Design the nut that sets a twin-ferrule joint on 3.175 mm tube at the port of a gas trap, and that also holds a shipping plug there. All positions are from the port's mouth face: the 5/16-20 UN male thread runs 6.6 mm back from it, and a hexagon wider than the thread begins 8.6 mm back. With the nut finger tight, the rear face of the 5.8 mm ferrules stands 4.5 mm outside the mouth. The nut must then advance another 0.95 mm, and its outer end must be 12.7 mm from the tube's stop, which lies 6 mm inside the mouth. The plug's rear face stands 4.1 mm outside and carries a 3.175 mm stem. The nut is worked with a spanner, indoors at up to 100 °C, and 8,000 are made a year.

The depth follows from the stack. With the inner floor 10.8 mm from the open end, the nut stands 2.3 mm clear of the hexagon when finger tight, more than twice the 0.95 mm it must advance. On the plug it is 1.9 mm clear. An overall length of 13 mm leaves a 2.2 mm floor and puts the outer end 12.7 mm from the tube stop.

I turn it from 7/16 in brass hexagon bar, 11.11 mm across flats. That leaves 1.6 mm between thread and flat; 3/8 in bar would leave 0.8 mm.

The 6.7 mm bore is the tap drill and clears the ferrules by 0.45 mm a side. The thread is tapped 8.8 mm deep, which leaves 2 mm for the tap to run out before the floor. A 3.4 mm hole passes the tube or the plug's stem. The mouth is opened to 8.4 mm to start the thread, and the outer end has a rounded crown.

The model, in build123d:

```python
"""Nut, open end on z = 0, outer end up. Finger tight on the ferrules, z = 0 lies 6.3 back from the port's mouth face."""

from math import radians, tan
from build123d import *

UN_D = 7.94
EDGE = 0.3
NUT_AF = 11.11
NUT_L = 13
CROWN_D = 10.5
CROWN_L = 2
CROWN_R = 1.2
NUT_BORE = 6.7
NUT_DEPTH = 10.8  # finger tight on the ferrules, the tube goes in 12.7 from the nut's end
NUT_THREAD_L = 8.8
NUT_MOUTH_D = 8.4
NUT_HOLE = 3.4
HEX_SLOPE = tan(radians(30))
UP = (Align.CENTER, Align.CENTER, Align.MIN)
DOWN = (Align.CENTER, Align.CENTER, Align.MAX)


def hexagon(flats, length):
    """Hexagon bar on z = 0, its corners chamfered at 30 degrees at both ends."""
    land, corner = flats / 2 - EDGE, flats * 0.6
    drop = (corner - land) * HEX_SLOPE
    with BuildPart() as shape:
        with BuildSketch():
            RegularPolygon(flats / 2, 6, major_radius=False)
        extrude(amount=length)
        with BuildSketch(Plane.XZ):
            Polygon((0, 0), (land, 0), (corner, drop), (corner, length - drop), (land, length), (0, length), align=None)
        revolve(axis=Axis.Z, mode=Mode.INTERSECT)
    return shape.part


with BuildPart() as nut:
    with Locations((0, 0, NUT_L)):
        Cylinder(CROWN_D / 2, CROWN_L, align=DOWN)
    fillet(nut.edges().sort_by(Axis.Z)[-1], CROWN_R)
    add(hexagon(NUT_AF, NUT_L - CROWN_L))
    Hole(NUT_HOLE / 2)
    Cylinder(NUT_BORE / 2, NUT_DEPTH, align=UP, mode=Mode.SUBTRACT)
    Cylinder(UN_D / 2, NUT_THREAD_L, align=UP, mode=Mode.SUBTRACT)
    Cone(NUT_MOUTH_D / 2, 0, NUT_MOUTH_D / 2, align=UP, mode=Mode.SUBTRACT)

result = nut.part
```
